A small water-cooled welding torch is fed by three hoses on its side: water in, argon, and water out with the welding lead inside that hose. This part connects a hose to the torch's jacket. One design should serve all three.

- Jacket: copper, 22 mm outside, 3 mm wall, with a 4 mm radial hole. The torch body fills the bore behind it, so nothing may stand out inside.
- The joint to the jacket must be tight and conduct current.
- Hose: slipped on and crimped; it must not pull off while the torch moves by a few centimetres.
- Water at 3 bar; argon at 0.5 bar; free bore at least 2 mm.
- Current: 200 A in one of the three positions.
- Yearly need: 180.

One of the three positions carries 200 A, so all are copper, which also brazes well to the copper jacket. The part is turned and drilled in one go; the trough for the welding lead, described below, adds a milling cut.

A 3.95 mm spigot enters the jacket's hole. It is 2.9 mm long, which stops it 0.1 mm short of the bore. A 5.5 mm collar sets the depth and gives the braze a shoulder.

Up to the trough, the tail is 10 mm long with its collar. Its neck is 3.8 mm, and a 4.4 mm bead ahead of the trough keeps the crimped hose from sliding off. The 2.5 mm bore runs right through. That leaves 6.4 mm² of copper in the neck, or 31 A/mm². Over 10 mm this makes about 1 W of heat, which the water inside carries away.

The welding lead needs a place of its own to join the fitting: in the 2.5 mm bore it would shut off the water, and under the crimped hose its strands would let water out. So a 3.5 mm end runs on 6 mm past the bead, with the bore through it and one half milled away down to the axis. The lead, 2.5 mm thick at its end, is soldered into the last 4 mm of this trough before the hose is slipped over, and the 2 mm left open let the water by. The trough is slimmer than the neck, so that it does not stretch the hose down onto the lead: a hose of 3.8 mm bore leaves 4.1 mm² for the water there, and a 2 mm bore has 3.1 mm². The trough's 2.4 mm² of copper adds about 0.6 W over the open 2 mm. In the other two positions the trough stays empty, and water or argon runs through it.

The part in build123d (millimetres):

```python
"""Lead fitting."""

from functools import cache
from build123d import *

FIT = 0.05  # play of a spigot in its register
LEAD_IN = 0.5
HERE = Location()
UNDER = (Align.CENTER, Align.CENTER, Align.MAX)
CUT = Mode.SUBTRACT


def over(z=0):
    """Turned over, at that height."""
    return Pos(0, 0, z) * Rot(180, 0, 0)


TORCH_D = 16
JACKET = (22, 83)
TORCH_DRILL = 4
TAIL = 10
TROUGH = (3.5, 6)  # past the bead, for the welding lead: diameter, length


def stepped(start, outside, inside=(), edge=LEAD_IN):
    """Half section (r, z) of a round piece from z = start; outside and inside are (diameter, up to z), and outer corners get a lead-in."""
    def side(steps):
        low, points = start, []
        for d, high in steps:
            points += [(d / 2, low), (d / 2, high)]
            low = high
        return points
    points = side(outside) + side(inside or [(0, outside[-1][1])])[::-1]
    broken = []
    for a, b, c in zip(points[-1:] + points, points, points[1:] + points[:1]):
        u, v = Vector(b) - Vector(a), Vector(c) - Vector(b)
        if b[0] > 0 and u.cross(v).Z > 0 and min(u.length, v.length) > 2.2 * edge > 0:
            broken += [tuple(Vector(b) - u.normalized() * edge)[:2], tuple(Vector(b) + v.normalized() * edge)[:2]]
        else:
            broken.append(b)
    return broken


def outline(points, on=Plane.XY):
    """A face from corners (x, y) or (x, y, radius)."""
    with BuildSketch() as sketch:
        Polygon(*[p[:2] for p in points], align=None)
        for p in points:
            if len(p) > 2 and p[2]:
                fillet(sketch.vertices().sort_by_distance(p[:2])[0], p[2])
    face = sketch.sketch.face()
    return on * (face if face.normal_at().Z > 0 else -face)


def turned(points, at=HERE, mode=Mode.ADD):
    add(Solid.revolve(outline(points, Plane.XZ), 360, Axis.Z).moved(at), mode=mode)


def block(x0, x1, y0, y1, z0, z1, mode=Mode.ADD):
    with Locations(((x0 + x1) / 2, (y0 + y1) / 2, (z0 + z1) / 2)):
        Box(abs(x1 - x0), abs(y1 - y0), abs(z1 - z0), mode=mode)


def bore(places, d, depth, above=0):
    """Flat-bottomed holes from each place into the work, cleared for some way above it."""
    with Locations(*[at * Pos(0, 0, above) for at in places]):
        Cylinder(d / 2, depth + above, align=UNDER, mode=CUT)


@cache
def make_lead_fitting():
    """Brazed in the jacket; a line is crimped on its tail, behind the bead, and the welding lead is soldered in the trough."""
    d, length = TROUGH
    with BuildPart() as fitting:
        turned(stepped(-TAIL - length, [(d, -TAIL), (4.4, 2 - TAIL), (3.8, -1.5), (5.5, 0), (TORCH_DRILL - FIT, (JACKET[0] - TORCH_D) / 2 - 0.1)], edge=0.2))
        bore([over(-TAIL)], 2.5, TAIL + JACKET[0] / 2, length)
        block(0, d, -d, d, -TAIL - length, -TAIL, CUT)  # opens the trough down to the axis
    return fitting.part


result = make_lead_fitting()
```
